The nose of a robot vacuum rests on one small swivelling roller, which is yours to design. It turns on a fixed steel pin, 3 mm thick, that lies level 11 mm above the floor. The pin crosses a pocket in the swivel body that is 21.2 mm wide along the pin and 23.6 mm long across it, with corners of 4 mm radius. The pocket's roof is 22.6 mm above the floor, and its walls close in by 0.6 degrees toward the roof.

The roller carries 5.3 N, and takes a push of 12 N at thresholds. It runs at up to 0.3 m/s, about 260 rpm. It must let the swivel turn easily on the spot and leave no marks on wood. Expect hair, grit and water, and no oil. 100,000 a year.

A plain cylinder would scrub along its whole width each time the swivel turns. I make a barrel instead: 22 mm across at its crown and 16 mm at its ends, 20 mm long. It touches a hard floor only near the middle, so it pivots with little drag. The smaller ends also stay clear of the pocket's rounded corners, with about 0.4 mm to spare at each side.

Acetal runs dry on steel, takes up little water and is smooth on wood. The bore is 3.4 mm at its mouths and narrows by draft to 3.2 mm in the middle, which leaves room for fine grit on the 3 mm pin.

A solid barrel would sink as it cools. Both ends are therefore cored to a 2 mm web, leaving a hub round the pin and a rim that thins toward the ends. The rim is still 4.2 mm thick at the crown. From a gate on the hub it would be packed through the web, which freezes first, and the crown would sink or hold voids. The mould parts at the crown, so a 2 mm tunnel gate can enter the rim itself, 4 mm to one side of the crown. Its mark stays about 0.25 mm clear of a hard floor.

The part in FreeCAD (millimetres):

```python
"""Caster wheel. Its axis stands upright here, along z, and the origin is at its middle."""

import math
import FreeCAD as App
import Part
from FreeCAD import Vector

DRAFT = 0.6
CASTER_WHEEL_R = 11
CASTER_WHEEL_W = 20

CASTER_PIN = 3

half, r = CASTER_WHEEL_W / 2, CASTER_WHEEL_R
bore = (CASTER_PIN + 0.4) / 2
bore_middle = bore - half * math.tan(math.radians(DRAFT))

tread = Part.Arc(Vector(r - 3, 0, -half), Vector(r, 0, 0), Vector(r - 3, 0, half)).toShape()
section = Part.makePolygon([Vector(x, 0, z) for x, z in [
    (r - 3, half),
    (r - 4, half), (r - 4.2, 1), (3.5, 1), (3.3, half),
    (bore, half), (bore_middle, 0), (bore, -half),
    (3.3, -half), (3.5, -1), (r - 4.2, -1), (r - 4, -half),
    (r - 3, -half),
]])
profile = Part.Face(Part.Wire([tread] + section.Edges))
wheel = profile.revolve(Vector(0, 0, 0), Vector(0, 0, 1), 360)

result = wheel
Part.show(result)
```
